- Lower plate of a robot's right shoulder frame. It holds the arm's lower bearing and the shoulder servo.
- Datum: x from the robot's centre, y forward, z 0 on the chest floor, on which the plate lies as far as x 210.
- It passes a window in the chest's side (x 210 to 216) from y 37.8 to 133.2.
- Bearing at (300, 111): ring 16 mm, entering 3.9 mm from above until its 18 mm flange lies on the plate. Side load 200 N with the servo stalled; arm weight 15 N.
- Servo on four 8 mm posts, with M3 screws from below at x 181.6 and 256.6, y 53.9 and 71.9. It must shift 1.5 mm each way along a line at 37° to x. The chest floor has 12 mm holes round the two screws at x 181.6, for their heads and 9 mm washers.
- Two upright 6 mm webs centred on y 41 and 130, each with an 18 mm tab at x 186 and a screw at x 205.
- M4 bolts from below at (168, 108) and (196, 108), and a bracket's M4 bolt at (228, 25).
- 20 a year, used indoors.

Nearly everything here is a hole or slot in one plane, so the plate is laser cut from 6 mm plywood.

Inside the chest it is 95 mm wide, to slide through the window. Outside it widens to 134 mm at the wall, which makes room for the bracket at y 25. It then tapers to the bearing and ends at x 332, leaving about 24 mm of wood beyond the seat.

The seat is 16.1 mm and the ring is bedded in epoxy, as plywood holds no close fit. At 200 N it bears 200/(16 x 3.9) = 3.2 MPa.

The servo's screws pass slots of 6.4 x 4.3 mm, turned to 37°, so the servo can follow the belt's adjustment. The two chest bolts enter tee nuts in 5.5 mm holes, so they are tightened from below alone. The webs' screws are sunk into the underside, since any head would lift the plate off the floor.

The model, in build123d:

```python
"""Right lower shoulder plate."""

import math
from collections import namedtuple
from build123d import *

CUT = Mode.SUBTRACT
Z = Vector(0, 0, 1)
T = 6  # set to the measured thickness of each batch
PLAY = 0.2
EDGE_HOLE = 2.4
M3_HOLE = 3.4
M4_HOLE = 4.5
EDGE_SINK = 4
TEE_HOLE = 5.5  # for an M4 tee nut
Seam = namedtuple("Seam", "tabs length screws")  # places along the line where two plates meet
ANGLE_HOLE = 12
CHEST_X = 210
CHEST_OUT = CHEST_X + T
SERVO_BACK = 50
SERVO_FRONT = 16
SERVO_EAR = 9
SERVO_HOLES = [(x, y) for x in (-SERVO_BACK - SERVO_EAR / 2, SERVO_FRONT + SERVO_EAR / 2) for y in (-9, 9)]
PIVOT_X, PIVOT_Y = 300, 111
BEARING_D = 16
BEARING_SEAT = BEARING_D + 0.1  # plywood holds no close fit, so the ring is bedded in epoxy
SHOULDER_IN, SHOULDER_YS = 156, (38, 133)
SHOULDER_WING = [(CHEST_OUT, 8), (332, 80), (332, 142), (CHEST_OUT, 142)]
REAR_WEB_Y, FRONT_WEB_Y = SHOULDER_YS[0] + T / 2, SHOULDER_YS[1] - T / 2
WEB_FOOT_SEAM = Seam((186,), 18, (205,))
SHOULDER_BOLTS = [(168, 108), (196, 108)]
ARM_ANGLE_YS = (25, 130)
TEETH = 18
BELT_PITCH = 5
BELT_L = 250
BELT_SPAN = (BELT_L - TEETH * BELT_PITCH) / 2
BELT_SLANT = 37
SERVO_X = PIVOT_X - BELT_SPAN * math.cos(math.radians(BELT_SLANT))
SERVO_Y = PIVOT_Y - BELT_SPAN * math.sin(math.radians(BELT_SLANT))
TAKE_UP, SERVO_SLOT = 1.5, 4.3  # travel each way along the belt, and width of the slots for the servo's screws


def contour(points):
    """A face through corners (x, y) or (x, y, radius)."""
    face = Face(Wire.make_polygon([p[:2] for p in points]))
    for x, y, radius in (p for p in points if len(p) == 3):
        face = face.fillet_2d(radius, [face.vertices().sort_by_distance((x, y, 0))[0]])
    return face if face.normal_at().Z > 0 else -face


def holes(points, d):
    if points:
        with Locations(*points):
            Circle(d / 2, mode=CUT)


def vents(points, length, width, angle=0):
    with Locations(*points):
        SlotOverall(length, width, rotation=angle, mode=CUT)


def on_line(places, x, y):
    return [(x, p) if y is None else (p, y) for p in places]


def tabs(seam, x=None, y=None, play=0, mode=Mode.ADD):
    """Tabs on the line x or y, the middle of the plate that they enter."""
    size = (T + play, seam.length + play)
    if seam.tabs:
        with Locations(*on_line(seam.tabs, x, y)):
            Rectangle(*(size if y is None else size[::-1]), mode=mode)


def slots(seam, x=None, y=None):
    """Slots and screw holes for the plate whose middle is the line x or y."""
    tabs(seam, x, y, PLAY, CUT)
    holes(on_line(seam.screws, x, y), EDGE_HOLE)


def sinks(points, z, way, d, head):
    """Countersinks of 90 degrees in the face z, which looks along way."""
    with Locations(*[Plane((*p, z), z_dir=way) for p in points]):
        Cone(d / 2, head / 2, (head - d) / 2, align=(Align.CENTER, Align.CENTER, Align.MAX), mode=CUT)


SHOULDER_SERVO_BOLTS = [(SERVO_X + x, SERVO_Y + y) for x, y in SERVO_HOLES]


def shoulder_blank(seam):
    rear, front = SHOULDER_YS
    a, b, c, d = SHOULDER_WING
    add(contour([(SHOULDER_IN, rear), (CHEST_OUT, rear), a, (*b, 5), (*c, 5), d, (CHEST_OUT, front), (SHOULDER_IN, front)]))
    for y in (REAR_WEB_Y, FRONT_WEB_Y):
        slots(seam, y=y)
    holes([(PIVOT_X, PIVOT_Y)], BEARING_SEAT)


face = 0
way = -Z

with BuildPart() as plate:
    with BuildSketch():
        shoulder_blank(WEB_FOOT_SEAM)
        vents(SHOULDER_SERVO_BOLTS, M3_HOLE + 2 * TAKE_UP, SERVO_SLOT, BELT_SLANT)
        holes(SHOULDER_BOLTS, TEE_HOLE)
        holes([(CHEST_OUT + ANGLE_HOLE, ARM_ANGLE_YS[0])], M4_HOLE)
    extrude(amount=T)
    sinks([(x, y) for x in WEB_FOOT_SEAM.screws for y in (REAR_WEB_Y, FRONT_WEB_Y)], face, way, EDGE_HOLE, EDGE_SINK)

result = plate.part
```
